Between the horizontal slide and the vertical lift of a small pick-and-place arm we need a joining piece.

Datum: centre of the slide's end plate, on its rear face. That plate is 23 mm wide and 58 mm high, 12 mm thick, with M4 threads 23 mm above and below centre. The lift is a block 58 mm wide, 20 mm thick and 104 mm high. Its axis must stand 24 mm behind the datum, and its top 36 mm above it. Two M4 screws come through the lift from behind, 11 mm above and 36 mm below the datum.

A flat plate with the hose gland also needs a seat, held by two M4 screws 24 mm apart. It reaches back over the lift and may not touch it.

If the lift jams, it pushes up with 241 N. The piece travels with the arm, so keep it light. 60 a year.

Half the lift's thickness is 10 mm, so 14 mm remain between the two faces, and that is the plate's thickness. It is milled from 6061-T6 and anodised; two flat, parallel faces keep the lift upright.

The slide's screws go in from the lift's side. Their heads are sunk in counterbores 7 mm deep, under the lift's flat back, which leaves 7 mm of grip. The lift's own screws find M4 threads through the full 14 mm.

The plate is 50 mm wide and 84 mm high with cut corners, about 0.15 kg. Its top edge stands 38 mm above the datum, so the gland plate passes 2 mm over the lift. Two M4 threads, 11 mm deep, are tapped into that edge with the plate stood on end.

A jam makes 241 N x 24 mm = 5.8 N m. Pivoting on the end plate's rim, 52 mm from the far screw, that is about 110 N of pull, which is little for M4.

CAD program (OpenSCAD, mm):

```openscad
// Adapter, drawn lying down. The origin is the datum: z = 0 lies against the slide's end plate, +z points back to the lift, and +y is up on the arm.

$fn = 96;
eps = 0.01;

SIDES = [-1, 1];
M4_PITCH = 0.7;
M4_CLEARANCE = 4.5;
M4_COUNTERBORE = 8;
MAGAZINE_Y = 276;
FEED_STROKE = 100;
PUSHER_GAP = 3;
NEST_Y = MAGAZINE_Y + FEED_STROKE - PUSHER_GAP;

// Twin-rod air cylinders, sold as units
TRANSFER_LENGTH = 239;
TRANSFER_GAP = 8;  // between body and plate
TRANSFER_PLATE_T = 12;
LIFT_THICK = 20;
LIFT_MOUNTS = [32, 79];

TIE_SCREW_X = 23;
ARM_Z = 1154;
ARM_Y = 90;
LIFT_Z = 1086;
ADAPTER_Y = ARM_Y + TRANSFER_LENGTH + TRANSFER_GAP + TRANSFER_PLATE_T;
ADAPTER_W = 50;
ADAPTER_Z = [1108, 1192];
ADAPTER_CORNER = 6;
ADAPTER_T = NEST_Y - LIFT_THICK / 2 - ADAPTER_Y;
GLAND_SCREW_X = 12;
GLAND_THREAD = 11;
ADAPTER_GRIP = 7;

bottom = ADAPTER_Z[0] - ARM_Z;
top = ADAPTER_Z[1] - ARM_Z;

// A hole from the origin down along -z
module bore(d, depth) {
    translate([0, 0, -depth])
        cylinder(d = d, h = depth + eps);
}

module clear_m4(depth, sunk) {
    bore(M4_CLEARANCE, depth + eps);
    bore(M4_COUNTERBORE, sunk);
}

module tapped_m4(length) {
    bore(4 - M4_PITCH, length + 3 * M4_PITCH);
    bore(4, length);
}

module outline() {
    x = ADAPTER_W / 2;
    c = ADAPTER_CORNER;
    polygon([
        [x - c, bottom], [x, bottom + c], [x, top - c], [x - c, top],
        [c - x, top], [-x, top - c], [-x, bottom + c], [c - x, bottom]
    ]);
}

difference() {
    linear_extrude(ADAPTER_T)
        outline();

    // Tie screws, counterbored
    for (side = SIDES)
        translate([0, side * TIE_SCREW_X, ADAPTER_T])
            clear_m4(ADAPTER_T, ADAPTER_T - ADAPTER_GRIP);

    // Lift mounts, tapped through
    for (z = LIFT_MOUNTS)
        translate([0, LIFT_Z + z - ARM_Z, ADAPTER_T])
            bore(4, ADAPTER_T + eps);

    // Gland screws, tapped into the top edge
    for (side = SIDES)
        translate([side * GLAND_SCREW_X, top, ADAPTER_T / 2])
            rotate([-90, 0, 0])
                tapped_m4(GLAND_THREAD);
}
```
